- Adds buoyancy in the middle of an underwater vehicle, in a rectangular bay of its welded frame.
- The bay is 740 mm across and 335 mm long between the beams' faces. The beams are 80 mm deep, with weld beads in the corners.
- Overhead is the float's flat underside, level with the beams' tops. This part hangs from it and comes down into the bay together with the float.
- Cables run 180 mm below the beams' tops.
- Load: its own weight in air, its own lift in water, and sea pressure of 100 bar.
- One per vehicle, 12 a year.

The float comes down with this block already bonded on, and nobody can see into the bay while it does. So the block needs clearance all round: 730 × 320 mm in a bay of 740 × 335, which is 5 mm at each side and about 7 at each end. Its upright corners have a radius of 30 mm, because the beams' welds fill the corners of the bay.

It hangs 140 mm deep. That is 60 mm below the beams, and still 40 mm above the cables. The volume is 73 × 32 × 14 cm, about 33 litres, so this bay is well worth filling.

It is a plain routed block with a flat top for the bond. The foam's grade must be proved at 100 bar.

The model, in FreeCAD:

```python
"""Foam deep filler."""

import FreeCAD as App
import Part
from FreeCAD import Vector

BOX_W = 60
SPINE_X = 400
FILLERS = {"Foam short filler": (220, 78), "Foam deep filler": (320, 140), "Foam long filler": (415, 110)}  # long and deep

piece = "Foam deep filler"

length, depth = FILLERS[piece]
width = 2 * SPINE_X - BOX_W - 10
foam = Part.makeBox(width, length, depth, Vector(-width / 2, -length / 2, -depth))
upright = [e for e in foam.Edges if e.BoundBox.ZLength > depth / 2]
foam = foam.makeFillet(30, upright)

result = foam
Part.show(result)
```
